We need a housing for the infrared sensor that tells a robot car its start gate has opened. Light must reach the receiver only by way of the gate, and from the middle of its inner end each opening should pass no more than 10 degrees to either side.

The circuit board is 9.3 x 6.3 x 0.8 mm and goes in from behind. Positions from its middle, sideways and up:

- emitters: -2.9 / ±1.8
- receiver side, two openings: 2.3 / 1.7 and 2.3 / -1.1
- three wire joints: 0 / 0 and 0 / ±1.7

Parts and joints stand up to 1 mm off the front of the board; the wires leave at the back. The housing stands on a steel shelf 12.6 mm wide, with about 10 mm of depth available. It works indoors and carries no load beyond handling. Plan for 500 a year.

Small, deep openings and an internal light barrier suit moulding in black ABS. All inner shapes draw out through the open back, so a simple two-plate mould with one core makes them without slides. That keeps the tool affordable at 500 a year.

The case measures 11.8 x 8.8 x 8.3 mm with 1.1 mm walls. The board rests on a ledge 2.5 mm inside. In front are two pockets, 1.1 mm deep, with a 0.9 mm rib between emitters and receiver. The rib stands beside the wire joints, so the board lies flat on it and closes the gap between emitters and receiver.

The ledge runs all round, to keep out light from behind. At the receiver's outer side the pocket stops 4.4 mm from the middle and the board reaches 4.65 mm, so the ledge is 0.25 mm wide, or 0.12 mm with the board pushed aside. A pocket that reached 4.7 mm would leave no ledge but a slit of 0.05 mm, or 0.18 mm with the board pushed aside. Bare glass-epoxy board also lets infrared through, so insulating glue blackened with carbon holds the board, seals its edge and covers its whole back. The board's designer is asked for a copper fill over its whole front, clear only of the pads and tracks, to keep the emitters' light from passing through the board under the rib.

Four windows, 1.6 mm square and 4.7 mm deep, limit the view to about 9 degrees a side. Walls and windows have half a degree of draft per side. A shallow half ring marks the front.

The solid front is thick for ABS and may show sink marks.

The part in CadQuery (millimetres):

```python
"""Gate sensor case. A rib parts the emitters from the receiver, and deep windows narrow the beam to 9 degrees a side.

x runs sideways and y up from the board's middle; z runs forward from the open back.
"""

import math
import cadquery as cq

DRAFT = 1
GATE = (11.8, 8.8, 8.3)
GATE_WALL = 1.1
GATE_EDGE = 1.2
GATE_WINDOW, GATE_WINDOWS = 1.6, [(-2.9, 1.8), (-2.9, -1.8), (2.3, 1.7), (2.3, -1.1)]
GATE_ARC_R, GATE_ARC_W, GATE_ARC_DEPTH = 1.9, 0.5, 0.2  # a half ring under the receiver's window
GATE_SEAT_Z = 2.5  # black insulating glue seals the board in and covers its back
GATE_POCKETS, GATE_POCKET_H, GATE_POCKET_DEPTH = [(-3, 2.8), (1.85, 5.1)], 5.8, 1.1  # middle and width, for emitters and receiver; a ledge of 0.25 runs all round


def lean(height):
    """What half a degree of draft on both sides takes off a width over that height."""
    return height * math.tan(math.radians(DRAFT))


def rounded(width, height, radius):
    """A rectangle with rounded corners."""
    return cq.Sketch().rect(width, height).vertices().fillet(radius).reset()


def gate_blank():
    """The outside of the gate sensor's case."""
    blank = (
        cq.Workplane("XY")
        .placeSketch(rounded(*GATE[:2], GATE_EDGE))
        .extrude(GATE[2], taper=DRAFT / 2)
        .faces(">Z")
        .edges()
        .fillet(0.4)
    )
    x, y = GATE_WINDOWS[3]
    inner, outer = GATE_ARC_R - GATE_ARC_W / 2, GATE_ARC_R + GATE_ARC_W / 2
    arc = (
        cq.Workplane("XY", origin=(0, 0, GATE[2]))
        .moveTo(x - outer, y)
        .threePointArc((x, y - outer), (x + outer, y))
        .threePointArc((x + GATE_ARC_R, y + GATE_ARC_W / 2), (x + inner, y))
        .threePointArc((x, y - inner), (x - inner, y))
        .threePointArc((x - GATE_ARC_R, y + GATE_ARC_W / 2), (x - outer, y))
        .close()
        .extrude(-GATE_ARC_DEPTH)
    )
    return blank.cut(arc)


(width, height, depth), floor = GATE, GATE_SEAT_Z + GATE_POCKET_DEPTH
seat = (
    cq.Workplane("XY")
    .placeSketch(rounded(width - 2 * GATE_WALL, height - 2 * GATE_WALL, 0.4))
    .extrude(GATE_SEAT_Z, taper=DRAFT / 2)
)
case = gate_blank().cut(seat)

pockets = [((x, 0), (pocket, GATE_POCKET_H), GATE_SEAT_Z, floor) for x, pocket in GATE_POCKETS]
windows = [(place, (GATE_WINDOW, GATE_WINDOW), floor, depth) for place in GATE_WINDOWS]
for place, size, start, end in pockets + windows:
    back = rounded(*size, 0.3)
    front = rounded(*(side - lean(end - start) for side in size), 0.3)
    opening = (
        cq.Workplane("XY", origin=(*place, start))
        .placeSketch(back, front.moved(cq.Location(cq.Vector(0, 0, end - start))))
        .loft(ruled=True)
    )
    case = case.cut(opening)

result = case
```
